400 of these a year carry and drive the wheels of an inspection robot. Distances run outward from the robot's middle. Two bearings of 30 mm bore sit at 225 and 349; the outer one's ring ends at 364.9 and must locate the part. A keyed sprocket, bore 30, lies from 281 to 312. It already hangs in place when the part comes in from outside, and its 8 × 7 × 28 key is then added from the inboard side.

A 40 mm lip seal runs at 372 and a V-ring for the same diameter at 378 to 385, in mud and water. A hub, bore 30 and 55 long, with an 8 × 7 × 40 key, starts at 437 and is clamped by an 8 mm washer and an M20 lock nut. The wheel's middle is at 485. At peak it brings 830 N upward, 670 N sideways at a radius of 240, and 200 Nm; the chain pulls 3.4 kN at 308.

Wheel load and scrub add up to 830 × 0.136 + 670 × 0.24 = 274 Nm at the outer bearing. The weakest place is the sprocket's keyway: about 276 Nm there, chain included, gives some 120 MPa in bending and 140 with the torque. C45 yields above 300, so it bears that peak. But the axle turns, so its bending reverses, and beside a keyway C45 endures only about 100 MPa of that for good. Day to day the laden robot's 140 kg puts 343 N on each wheel, with 277 N of scrub and at most 100 Nm. That makes 78 Nm at the keyway from the wheel and 44 from the chain, or 53 MPa, so 30 mm is enough.

I turn it from bar with a 40 mm collar from 364.9 to 437. One collar does three jobs: it stops on the bearing's ring, carries both seals and backs the hub. Its seal track is induction-hardened to 55 HRC from 370 to 376, as grit under the lip would groove plain C45, and then ground. A taper from 37 mm leads it into the lip. The 30 mm inner end, keyway included, passes through the seal without touching it.

That keyway is 60 mm long for a 28 mm key, so the key can be laid in beside the sprocket and pushed under it. The hub's seat ends at 486, 6 mm short of the hub's face, so the nut clamps the hub and not the shoulder. The grease packed in the seal keeps rust off the track, and zinc covers the rest.

The part in CadQuery (millimetres):

```python
"""Axle. Its collar stops on the flange bearing, carries the seals and backs the hub; the sprocket's keyway passes clear under their lips."""

from math import pi, tan
import cadquery as cq

WALL = 3
BODY_W = 736
INNER_Y = BODY_W / 2 - WALL
DOUBLER_T = 6
AXLE_D, COLLAR_D, SEAT_D, THREAD_D, FIT, CENTRE_HOLE, SEAL_LEAD = 30, 40, 30, 20, 0.02, 4, (37, 4)
AXLE_END, SEAT_Y, THREAD_Y, AXLE_TIP, RELIEF = 205, 437, 486, 529, (16.4, 5)
UCF_CENTRE = 10
UC_ENDS = (-15.9, 22.2)
FLANGE_Y = INNER_Y - DOUBLER_T
RING_Y, COLLAR_Y = (FLANGE_Y - UCF_CENTRE - end for end in UC_ENDS[::-1])  # the ends of the flange bearing's inner ring
SPROCKET_L = 31
SLEEVE = (31, 38, 15)
SPROCKET_Y = RING_Y - SLEEVE[2] - SPROCKET_L / 2
KEY_W = 8
KEY_DEPTH = 4
KEY_L = 28
HUB_KEY_L = 40
KEYWAYS = [(AXLE_D, 250, SPROCKET_Y + KEY_L / 2), (SEAT_D, SEAT_Y + 4, SEAT_Y + 4 + HUB_KEY_L)]  # on diameter, from, to
LEAD_IN = 0.5
END_CHAMFER = 1.5


def profile(*corners):
    """Half section of a round piece, from diameters and heights."""
    return cq.Workplane("XZ").polyline([(d / 2, z) for d, z in corners]).close()


shaft, seat, (relief_d, relief_w), (lead_d, lead_l) = AXLE_D - FIT, SEAT_D - FIT, RELIEF, SEAL_LEAD
centre_d = 2 * CENTRE_HOLE * tan(pi / 6)
axle = profile(
    (0, AXLE_END + CENTRE_HOLE),
    (centre_d, AXLE_END),
    (shaft - 2 * END_CHAMFER, AXLE_END),
    (shaft, AXLE_END + END_CHAMFER),
    (shaft, COLLAR_Y),
    (lead_d, COLLAR_Y),
    (COLLAR_D, COLLAR_Y + lead_l),
    (COLLAR_D, SEAT_Y - LEAD_IN),
    (COLLAR_D - 2 * LEAD_IN, SEAT_Y),
    (seat, SEAT_Y),
    (seat, THREAD_Y - LEAD_IN),
    (seat - 2 * LEAD_IN, THREAD_Y),
    (relief_d, THREAD_Y),
    (relief_d, THREAD_Y + relief_w),
    (THREAD_D, THREAD_Y + relief_w),
    (THREAD_D, AXLE_TIP - END_CHAMFER),
    (THREAD_D - 2 * END_CHAMFER, AXLE_TIP),
    (centre_d, AXLE_TIP),
    (0, AXLE_TIP - CENTRE_HOLE),
).revolve(360, (0, 0, 0), (0, 1, 0))

for d, start, end in KEYWAYS:
    keyway = (
        cq.Workplane("YZ", origin=(d / 2 - KEY_DEPTH, 0, (start + end) / 2))
        .slot2D(end - start, KEY_W, 90)
        .extrude(KEY_DEPTH)
    )
    axle = axle.cut(keyway)

result = axle
```
